Cables that plug into a moving motor coil and its sensor board must not tug on their plugs at 1 g, so something has to hold them to the carriage's flat top. From its centreline they lie at −9 (3 mm lead), −3 (5 mm motor cable), 3.2 (3 mm lead, on half of the carriages) and 6.8 (4 mm cable). The carriage has two M3 threads at ±15, through 8.3 mm of aluminium. Between them a notch 26 mm wide, which lets the plugs through, comes within 1 mm of the line through the threads. A steel dust strip runs at least 7 mm above that surface and must never be touched. 600 a year.

With 7 mm under the strip, I make a bridge 6.5 mm high, and its M3 screws are countersunk so that no head rises above it. An M3x14 leaves 7.5 mm in the thread and stays inside the 8.3 mm plate.

It is a bar of 6061-T6, 9 × 39 mm, with grooves milled along its underside. Each groove is 0.88 of its cable's diameter deep, so the jackets are squeezed by 12% once the bridge sits down on the metal, however hard the screws are turned. They are gripped over at least 5 of the bar's 9 mm; the rest hangs over the notch and, on the carriages with the extra lead, over the edge of a motor screw's counterbore. One shallow groove, 22 mm wide, takes the 3 mm leads, and two deeper ones in it fit the larger cables. Above the 5 mm cable 2.1 mm of metal remains. One pattern serves carriages with and without the extra lead.

CAD program (FreeCAD, mm):

```python
"""Saddle clamp. Holds the cables down on the saddle, clear of the strip, and takes their pull off the plugs"""

import FreeCAD as App
import Part
from FreeCAD import Vector

CLEARANCE = {3: 3.4, 4: 4.5, 5: 5.5, 6: 6.6}
COUNTERSINK = {3: 6.72, 4: 8.96}
MOTOR_CABLE = 5
CABLE_D = 4
LEAD_D = 3
GRIP = 0.88
ENCODER_LANE = -9
MOTOR_LANE = -3
FEEDBACK_LANE = 6.8
SADDLE_CLAMP, SADDLE_CLAMP_HOLES = (9, 39, 6.5), 30


def across(u, pitch):
    return [(u, -pitch / 2), (u, pitch / 2)]


SADDLE_GROOVES = [(MOTOR_LANE, MOTOR_CABLE, GRIP * MOTOR_CABLE), (FEEDBACK_LANE, CABLE_D, GRIP * CABLE_D), (0, LEAD_D + 1 - 2 * ENCODER_LANE, GRIP * LEAD_D)]


def countersunk(shape, spots, top, size):
    hole, head = CLEARANCE[size] / 2, COUNTERSINK[size] / 2
    sink = head - hole  # 90 degree countersink
    for u, v in spots:
        shape = shape.cut(Part.makeCylinder(hole, top, Vector(u, v, 0)))
        shape = shape.cut(Part.makeCone(hole, head, sink, Vector(u, v, top - sink)))
    return shape


size = SADDLE_CLAMP
grooves = SADDLE_GROOVES
pitch = SADDLE_CLAMP_HOLES

piece = Part.makeBox(*size, Vector(-size[0] / 2, -size[1] / 2, 0))
for v, width, depth in grooves:
    piece = piece.cut(Part.makeBox(size[0], width, depth, Vector(-size[0] / 2, v - width / 2, 0)))
piece = countersunk(piece, across(0, pitch), size[2], 3)

result = piece.removeSplitter()
Part.show(result)
```
